One bolt must hold the lid on a round transformer tank, and the workshop must be able to take it off again; this part turns that bolt's pull into an even grip all round. The bolt passes through two lugs, separate pieces that are welded to the part's outside, each starting 18 mm from the middle of its gap. From the tank's axis and the centre of its rim, a hoop of 12.7 mm bar at 336.35 mm radius, the lid's shoulder curves over with 11.4 mm radius about a point at radius 335.7, 5.95 mm up, and ends at radius 344; the tank's wall below is 660 mm across. Gas lifts the lid with 23.6 kN at worst, and the gasket pushes as well; it sits outdoors, our bender can't hoop a profiled strip, and 400 are needed a year.

A V section does the job: as the ring is drawn smaller, its two flanks wedge lid and rim together. I slope them 20°. Without friction the gas then asks for a hoop tension of 23.6 / π x tan 20° = 2.7 kN, which one M10 bolt gives easily.

Since we can't hoop a profiled strip, the ring is spun from an S355 disc, and the gap is cut afterwards.

The sheet is 2.66 mm. The gas puts 23,600 / (2π x 338.5) = 11.1 N/mm on the lower flank, 8.15 mm from the middle of the web: 11.1 x 8.15 / (2.66² / 6) = 77 MPa. That leaves room for the gasket's push.

At 348 mm outside radius the ring clears the lid's edge by 0.8 mm, so the flanks touch first. The lips reach in to 332 mm, past both contacts but 2 mm short of the tank's wall. A 30 mm gap lets it close.

CAD program (build123d, mm):

```python
"""Cover band. A V ring, open toward +x; its flanks wedge the cover's skirt and the tank's rim together.

The origin is on the tank's axis, 5.55 mm above the centre of the rim; +x points to the tank's rear.
"""

import math
from build123d import *

CUT = Mode.SUBTRACT
SIDES = (-1, 1)


def sin(degrees):
    return math.sin(math.radians(degrees))


def cos(degrees):
    return math.cos(math.radians(degrees))


def tan(degrees):
    return math.tan(math.radians(degrees))


SQUEEZE = 0.2  # share of a flat gasket's thickness
TANK_R = 330
RIM_Z, RIM_D = 1199, 12.7
RIM_AT = TANK_R + RIM_D / 2
RIM_GASKET = (2 * TANK_R, 679, 9.5)  # bore, outside, thickness; hugs the wall's top, and is shut in by rim, flange and skirt
COVER_Z = RIM_Z + RIM_D / 2 + RIM_GASKET[2] * (1 - SQUEEZE)  # underside of the flange
COVER_T = 3.42
FLANGE_BEND = 8
SKIRT_AT, SKIRT_SLOPE = 339, 45
SKIRT_BEND_AT = SKIRT_AT - FLANGE_BEND * tan(SKIRT_SLOPE / 2)
BAND_T, BAND_R, BAND_LIP_AT, BAND_WEDGE, BAND_BEND = 2.66, 348, 332, 20, 3.5
BAND_GAP = 30  # at the rear
BAND_ROOF = COVER_Z - FLANGE_BEND + (FLANGE_BEND + COVER_T) / cos(BAND_WEDGE) - (BAND_R - BAND_T - SKIRT_BEND_AT) * tan(BAND_WEDGE)
BAND_SILL = RIM_Z - RIM_D / 2 / cos(BAND_WEDGE) + (BAND_R - BAND_T - RIM_AT) * tan(BAND_WEDGE)


def bent(path, thickness, radius):
    """The section of a sheet whose middle follows path, bent to that inside radius."""
    with BuildSketch() as sketch:
        with BuildLine():
            FilletPolyline(*path, radius=radius + thickness / 2)
        trace(line_width=thickness)
    return sketch.sketch


# Spun, as the shop's bender can't hoop a roll-formed steel strip
web, root = BAND_R - BAND_T / 2, (BAND_ROOF - BAND_SILL) / 2 + BAND_T / 2 * tan(45 - BAND_WEDGE / 2)
lip = BAND_LIP_AT + BAND_T / 2 * sin(BAND_WEDGE)
sill, roof = ((lip, side * (root + (web - lip) * tan(BAND_WEDGE))) for side in SIDES)
with BuildPart() as band:
    with BuildSketch(Plane.XZ):
        add(bent([sill, (web, -root), (web, root), roof], BAND_T, BAND_BEND))
    revolve(axis=Axis.Z)
    with Locations((BAND_R, 0, 0)):
        Box(BAND_R, BAND_GAP, BAND_R, mode=CUT)

result = band.part
```
